Two equal gear steps are to slow a small motor by 3.36 to 1, and this part is the middle of the train: it turns on a fixed 2 mm steel pin, greased and sealed from water. On one side, 11.9 mm away, it meets an acetal motor pinion with 12 teeth, module 0.7, 20 degrees and a profile shift of +0.3; on the other, at the same distance, an acetal wheel with 22 teeth and a shift of -0.3. Measured along the pin from the fore stop, the wheel spans 0.8 to 4.7 mm, the motor pinion starts at 5.2, and the aft stop is at 9.8; the motor gives 3 mN·m in use and 10 at stall, and 40,000 idlers are needed a year.

Each step must give √3.36 = 1.83, which is 22 to 12. The idler therefore has 22 teeth toward the motor and 12 toward the wheel, moulded as one piece so that no joint carries torque.

With 20 degree teeth, anything below 17 is undercut. A shift of +0.3 avoids that on the 12 teeth, and -0.3 on the 22 keeps both distances at 11.9 mm.

The large gear is 3.7 mm wide and the small one 5.3 mm long, so it covers the whole width of its wheel. Together they leave 0.8 mm of end play. At stall, with friction left out, the small teeth carry 10 x 1.83 / 4.2 = 4.4 N, about 5 MPa at their root over 3.9 mm of width.

PA6 runs better on acetal than acetal on itself. The mould parts between the two gears, and the gate is on a face, off the teeth.

The part in CadQuery (millimetres):

```python
"""Idler. z runs aft along the pin, and the fore stop lies at z = 4.1."""

import math
import cadquery as cq

MODULE, PINION_TEETH, WHEEL_TEETH, SHIFT, BACKLASH = 0.7, 12, 22, 0.3, 0.14
IDLER_PIN_D = 2
SLOW_MESH = (4.5, 9.3)
FAST_MESH = (9.8, 13.5)


def gear(teeth, shift, start, end, turn=0.0):
    """Involute teeth of 20 degrees; one stands on +x, unless turned by a share of the pitch."""
    pitch, pressure = MODULE * teeth / 2, math.radians(20)
    base, tip, root = pitch * math.cos(pressure), pitch + MODULE * (1 + shift), pitch - MODULE * (1.25 - shift)
    middle = (base + tip) / 2

    def involute(r):
        return math.sqrt(max((r / base) ** 2 - 1, 0)) - math.acos(min(base / r, 1))

    half = (MODULE * (math.pi / 2 + 2 * shift * math.tan(pressure)) - BACKLASH / 2) / (2 * pitch) + involute(pitch)

    def on(k, r, side):
        a = 2 * math.pi * (k + turn) / teeth + side * (half - involute(r))
        return r * math.cos(a), r * math.sin(a)

    outline = cq.Workplane("XY", origin=(0, 0, start)).moveTo(*on(0, root, -1))
    for k in range(teeth):
        if k:
            outline = outline.lineTo(*on(k, root, -1))
        outline = (
            outline.lineTo(*on(k, base, -1))
            .threePointArc(on(k, middle, -1), on(k, tip, -1))
            .lineTo(*on(k, tip, 1))
            .threePointArc(on(k, middle, 1), on(k, base, 1))
            .lineTo(*on(k, root, 1))
        )
    return outline.close().extrude(end - start)


wheel = gear(WHEEL_TEETH, -SHIFT, *FAST_MESH, turn=0.5)
pinion = gear(PINION_TEETH, SHIFT, SLOW_MESH[0], FAST_MESH[0], turn=0.5)
bore = (
    cq.Workplane("XY", origin=(0, 0, SLOW_MESH[0]))
    .circle((IDLER_PIN_D + 0.2) / 2)
    .extrude(FAST_MESH[1] - SLOW_MESH[0])
)

result = wheel.union(pinion).cut(bore)
```
